- Drives a robot joint's reducer from the end of a servo motor shaft.
- Teeth, fixed by the reducer: module 0.8, 15 teeth, 20°, profile shift 0.25, 14 mm over the tips, 11.4 mm long.
- Datum: the shaft's end face. The teeth lie in front of it.
- Shaft: a blind socket of 10 mm bore, ground to H6, 15 mm deep. The steel round it is 16 mm across or more.
- Torque 7.2 N m peak, both ways; the drive must hold twice that. Up to 5,000 rpm, in oil.
- It slides axially into mesh when the motor is mounted, without a view of the gears.
- A worn one is drawn out forward, with the shaft still in the motor.
- 6,000 a year.

Peak torque puts 1,200 N on teeth only 11.4 mm long, which calls for case-hardened 16MnCr5. It is turned, hobbed, hardened on the teeth and ground on the shank.

- The shank is 10.035 mm across, just under the 10.4 mm tooth root, so the hob runs out freely over it.
- It is 13 mm long. At the loosest fit, 0.017 mm, it grips with about 89 MPa and holds 16 N m at a friction of 0.1. No key is needed.
- Bending where it enters the shaft is 1,280 N × 5.7 mm over 91 mm³, or 80 MPa.
- A 5.1 mm hole leads to an M5 thread inside the shank for a puller screw. It leaves 2.65 mm of steel under the teeth, and its smaller continuation lets air out of the blind socket.
- The front is coned over 2 mm to find its way into mesh.

The part in CadQuery (millimetres):

```python
"""Pinion."""

import math
import cadquery as cq

LEAD_IN = 0.3
PRESS_FIT = 0.035  # the shank goes in cold; both faces are ground, h6 and H6, and the loosest fit holds twice the peak torque
MODULE, TEETH, SHIFT, PRESSURE_ANGLE = 0.8, 15, 0.25, 20
PINION_L, PINION_NOSE, PINION_HEEL, PINION_HOLE_D = 11.4, 2, 0.8, 5.1
SHANK_D, SHANK_L, PULLER_D, PULLER_FROM, PULLER_L = 10, 13, 5, 1, 9  # it draws out at 13 kN at most, and an M5 screw of class 12.9 bears 17
PINION_D = MODULE * (TEETH + 2 + 2 * SHIFT)
PITCH = {2.5: 0.45, 3: 0.5, 4: 0.7, 5: 0.8}


def polar(radius, angle):
    return radius * math.cos(math.radians(angle)), radius * math.sin(math.radians(angle))


def half_section(*points):
    """A section to revolve about Z: (diameter, z)."""
    return cq.Workplane("XZ").polyline([(d / 2, z) for d, z in points]).close()


def tooth_gap():
    """One gap of the pinion, centred on X."""
    pitch_r, angle = MODULE * TEETH / 2, math.radians(PRESSURE_ANGLE)
    base_r, root_r, top_r = pitch_r * math.cos(angle), PINION_D / 2 - 2.25 * MODULE, PINION_D / 2 + 0.2

    def half_gap(r):
        roll = math.acos(min(base_r / r, 1))
        tooth = (math.pi / 2 + 2 * SHIFT * math.tan(angle)) / TEETH + math.tan(angle) - angle - (math.tan(roll) - roll)
        return math.degrees(math.pi / TEETH - tooth)

    flank = [polar(r, half_gap(r)) for r in (base_r + (top_r - base_r) * k / 5 for k in range(6))]
    opposite = [(x, -y) for x, y in reversed(flank)]
    return (
        cq.Workplane("XY")
        .moveTo(*opposite[-1])
        .threePointArc((root_r, 0), flank[0])
        .spline(flank[1:], includeCurrent=True)
        .lineTo(top_r + 1, 0)
        .lineTo(*opposite[0])
        .spline(opposite[1:], includeCurrent=True)
        .close()
        .extrude(-PINION_L)
    )


shank_d, core_d, thread_to = SHANK_D + PRESS_FIT, PULLER_D - PITCH[PULLER_D], PULLER_FROM + PULLER_L
pinion = half_section(
    (PINION_HOLE_D + LEAD_IN, -PINION_L), (PINION_D - 2 * PINION_NOSE, -PINION_L), (PINION_D, PINION_NOSE - PINION_L),
    (PINION_D, -PINION_HEEL), (PINION_D - 2 * PINION_HEEL, 0), (shank_d, 0), (shank_d, SHANK_L - 2 * LEAD_IN),
    (shank_d - 4 * LEAD_IN, SHANK_L), (core_d, SHANK_L), (core_d, thread_to), (PULLER_D, thread_to),
    (PULLER_D, PULLER_FROM), (PINION_HOLE_D, PULLER_FROM), (PINION_HOLE_D, LEAD_IN / 2 - PINION_L),
).revolve(360, (0, 0, 0), (0, 1, 0))
gaps = cq.Workplane("XY").polarArray(0, 180 / TEETH, 360, TEETH).eachpoint(tooth_gap().val())

result = pinion.cut(gaps)
```
